Design the cap that closes a model tank's wheel hub. It keeps grit out of the outer bearing and is the most visible detail of the wheel: a small drum with six ribs.

Take the hub's outer end face as zero. The hub is 12.6 mm across there, with a round recess of 10.5 mm. The bearing's face lies 1.6 mm down in it. The head of the axle screw, 6.6 mm across, stands up to 1.4 mm above zero. The screw is fixed while hub and cap turn round it, so they must not touch. The cap carries no load except knocks. An owner has to get it off again to reach the screw. 48,000 a year.

Zinc die casting gives sharp small ribs at 48,000 a year and needs only tumbling afterwards.

A spigot of 10.4 mm drops into the recess with a few hundredths of play, enough for a film of silicone that holds the cap and still lets it be prised off. It goes 1.4 mm deep and stops 0.2 mm above the bearing. An 11.4 mm flange, 0.7 mm thick, sets that depth on the hub's end and covers the joint.

The cap is hollow for the screw's head. The cavity tapers from 7.5 to 7.2 mm, so it clears the head by about 0.35 mm all round, and its roof is 1.7 mm above it. That leaves the drum above the flange with even walls of 0.8 to 0.9 mm.

Outside, the drum rises 4.2 mm and tapers slightly for the die. Six ribs, 0.7 mm wide, run from it down to the flange.

The model, in FreeCAD:

```python
"""Hub cap."""

import math

import FreeCAD as App
import Part
from FreeCAD import Vector

cap_seat_d = 10.5
hub_cap_r = 5.7


def outline(points, rounds=()):
    """A polygon; rounds lists (corner, radius)."""
    corners = [Vector(x, 0, z) for x, z in points]
    radii = dict(rounds)
    # each corner as the points where its round starts, peaks and ends
    bends = []
    for i, corner in enumerate(corners):
        radius = radii.get(points[i], 0)
        if not radius:
            bends.append((corner, corner, corner))
            continue
        back = (corners[i - 1] - corner).normalize()
        ahead = (corners[(i + 1) % len(corners)] - corner).normalize()
        half = back.getAngle(ahead) / 2
        setback = radius / math.tan(half)
        peak = corner + (back + ahead).normalize() * (radius / math.sin(half) - radius)
        bends.append((corner + back * setback, peak, corner + ahead * setback))
    edges = []
    for i, (start, peak, end) in enumerate(bends):
        edges.append(Part.LineSegment(bends[i - 1][2], start).toShape())
        if points[i] in radii:
            edges.append(Part.Arc(start, peak, end).toShape())
    return Part.Face(Part.Wire(edges))


def section(points, rounds=()):
    """Half of a round piece's section, in (radius, z)."""
    return outline(points, rounds)


spigot = cap_seat_d / 2 - 0.04
cap = section([(3.75, -1.4), (spigot - 0.3, -1.4), (spigot, -1.1), (spigot, 0), (hub_cap_r, 0), (hub_cap_r, 0.7), (4.55, 0.7), (4.4, 4), (1.2, 4.2), (1.1, 4), (0, 4), (0, 3.1), (3.6, 3.1)], [((4.4, 4), 0.6)]).revolve(Vector(0, 0, 0), Vector(0, 0, 1), 360)

rib = outline([(4.2, 0.7), (5.6, 0.7), (4.2, 2.9)]).translated(Vector(0, -0.35, 0)).extrude(Vector(0, 2 * 0.35, 0))
ribs = [rib.rotated(Vector(0, 0, 0), Vector(0, 0, 1), i * 60) for i in range(6)]
cap = cap.multiFuse(ribs).removeSplitter()

result = cap
Part.show(result)
```
